A hand-moved arm swings about a fixed vertical spindle and must stop 150° to each side of straight ahead (+x). You are designing the fixed half of that stop.

The spindle's top is 27 mm in diameter there, with a slot 16.3 mm wide and 6.4 mm deep along x. Two M3 threads lie in the slot's floor at x = ±10.25. The moving half is a hardened pin of 6 mm in the arm's housing, parallel to the spindle and 33 mm from its axis. It stands from 2.6 mm below the slot's floor to 5.4 mm above.

A hand can push the arm against the stop with 21 N m, or 630 N at the pin. A cover turns overhead, 5 mm above the slot's top at the closest, and the space is dry. We build 120 arms a year.

The torque should go into the slot's walls, not the screws. So the plate has a tail 16 mm wide that fills the slot, and the two M3 screws in 3.4 mm holes only hold it down.

Behind the spindle the tail opens into a sector of 35.5 mm radius. Its edges are radial, so the pin meets them squarely. To stop the pin's centre at 150°, each edge has to stand half a pin further round: asin(3/33) = 5.2°, so 155.2°.

Aluminium plate of 6.35 mm fits just under the slot's top and overlaps the pin by 5.4 mm. Where the tail leaves the slot, beside a screw hole, 630 N bends a section of 16 × 6.35 mm to about 55 MPa, which 6061-T6 takes easily. The outline is a flat cut with two holes, then tumbled to take off the burrs.

CAD program (build123d, mm):

```python
"""Stop plate. Its tail lies in the slot across the spindle; the housing's pin meets the edges of its sector."""

import math
from collections import namedtuple
from build123d import *

SWING_RANGE = 150
Swivel = namedtuple("Swivel", "bore outside width ring lower upper lip_d stop_r drag_z pad_r cap_d cap_pcd")
A1 = Swivel(30, 55, 13, 38, -59, 9, 47.5, 33, -26, 17.5, 74, 64)  # two sealed 7006, back to back, 68 apart
STOP_PLATE_T = 6.35
STOP_PLATE_W = 16
STOP_PLATE_R = 35.5
STOP_SCREW_X = 10.25
BASE_PIN = 6


def sin(degrees):
    return math.sin(math.radians(degrees))


def cos(degrees):
    return math.cos(math.radians(degrees))


X = Vector(1, 0, 0)
Z = Vector(0, 0, 1)
SIDES = (-1, 1)
CLEAR = {2.5: 2.9, 3: 3.4, 4: 4.5, 5: 5.5, 6: 6.6, 8: 9}
Drilled = namedtuple("Drilled", "kind at along d depth through pitch sink recess", defaults=(True, 0, 0, None))


def clearance(at, along, m, depth, recess=None):
    """For a screw; recess: the counterbore's diameter and depth."""
    return Drilled("drill", Vector(at), Vector(along), CLEAR[m], depth, recess=recess)


def ray(degrees):
    return Vector(cos(degrees), sin(degrees), 0)


def drill(holes):
    """Takes these holes out of the piece that is being built."""
    cutters = []
    for h in holes:
        mouth, steps = Plane(origin=h.at, z_dir=h.along), [(h.d, h.depth + 0.5 * h.through)]
        if not h.through and (h.kind == "tap" or h.kind == "ream" and 6 < h.d <= 25):  # the drill goes deeper
            steps.append((round(h.d - h.pitch, 1), h.depth + 3 * h.pitch) if h.pitch else (h.d - 0.2, h.depth + 1))
        cutters += [Solid.make_cylinder(d / 2, depth, mouth) for d, depth in steps + [h.recess] * bool(h.recess)]
        if h.sink:
            cutters.append(Solid.make_cone(h.sink / 2, h.d / 2 - 0.2, (h.sink - h.d) / 2 + 0.2, mouth))
    add(cutters, mode=Mode.SUBTRACT)


STOP_PLATE_SCREWS = [X * s * STOP_SCREW_X for s in SIDES]
STOP_PLATE_HOLES = [clearance(p + Z * STOP_PLATE_T, -Z, 3, STOP_PLATE_T) for p in STOP_PLATE_SCREWS]
STOP_ANGLE = SWING_RANGE + math.degrees(math.asin(BASE_PIN / 2 / A1.stop_r))

half, rim = STOP_PLATE_W / 2, ray(STOP_ANGLE) * STOP_PLATE_R
root = rim.X * half / rim.Y
with BuildPart() as plate:
    with BuildSketch():
        with BuildLine():
            Polyline((rim.X, -rim.Y), (root, -half), (A1.bore / 2, -half), (A1.bore / 2, half), (root, half), (rim.X, rim.Y))
            ThreePointArc((rim.X, rim.Y), (-STOP_PLATE_R, 0), (rim.X, -rim.Y))
        make_face()
    extrude(amount=STOP_PLATE_T)
    drill(STOP_PLATE_HOLES)

result = plate.part
```
